- Inner face of a moulded door on a dark chamber: it covers the door's ribs, carries the gasket and stops light. 800 a year.
- Datum: middle of the chamber's mouth (324 wide, 360 high); depth forward from the frame round it, door shut.
- The door's rim rib and eight bosses end 4.5 mm ahead of the frame. The rib is about 335 × 372 mm outside, round the same middle, and 1.4 mm thick at its end. 2.9 mm tapping screws at x 0 and ±149, y 0 and ±168, none in the middle.
- Gasket: 331 × 367 mm outside, 10 mm wide, glued on. It needs a 3.5 mm gap to the frame and pushes back with 17 N.
- A magnet, 8 × 4 mm, sits in the door at x 152, y 138, right behind the liner. Its field must reach a reed switch inside the chamber.
- Free width: hinges begin at x −170.5, a steel striker at x 169.
- UV at 310 nm; wiped with water or 70% ethanol.

The magnet decides the material. A steel liner would draw off the field that the reed switch needs; aluminium lets it through and still stops all light. The liner is laser-cut from 5052-H32 and powder-coated dark against stray reflections.

Its thickness is what the gap leaves: the door's bosses end 4.5 mm ahead of the frame and the gasket needs 3.5 mm, so 1 mm remains. That is enough, because the gasket's 17 N presses the sheet onto the door's rim rib and does not pull on the screws.

At 335 × 372 mm it overlaps the mouth by 5.5 mm at the sides and 6 mm above and below. The gasket lies wholly on it, with at least 2 mm to spare, and the striker stays 1.5 mm away.

The eight holes are 4 mm for 2.9 mm screws. This play allows for shrinkage of the large moulding.

The part in FreeCAD (millimetres):

```python
"""Door liner, in its place on the machine with the door shut.

x = 0 is the middle of the mouth; y = 0 is the face of the frame, and y runs back;
z = 0 is the bench, 215 below the middle of the mouth.
"""

import FreeCAD as App
import Part
from FreeCAD import Vector

BACK = Vector(0, 1, 0)
M3_WIDE = 4
MOUTH_Z = 215
LINER_Y = -4.5
LINER_T = 1
LINER = (335, 372)

LINER_SCREWS = [Vector(i * 149, LINER_Y + LINER_T, MOUTH_Z + k * 168) for i in (-1, 0, 1) for k in (-1, 0, 1) if i or k]


def plate(w, h, t, r):
    """An upright plate with rounded corners, its front face centred on the origin."""
    slab = Part.makeBox(w, t, h, Vector(-w / 2, 0, -h / 2))
    corners = [e for e in slab.Edges if e.BoundBox.XLength < 0.01 and e.BoundBox.ZLength < 0.01]
    return slab.makeFillet(r, corners)


def drill(shape, points, d, depth=8):
    """Holes through the shape, centred on the points along y."""
    return shape.cut([Part.makeCylinder(d / 2, depth, p - BACK * (depth / 2), BACK) for p in points])


liner = plate(*LINER, LINER_T, 6).translated(Vector(0, LINER_Y, MOUTH_Z))
liner = drill(liner, LINER_SCREWS, M3_WIDE)

result = liner
Part.show(result)
```
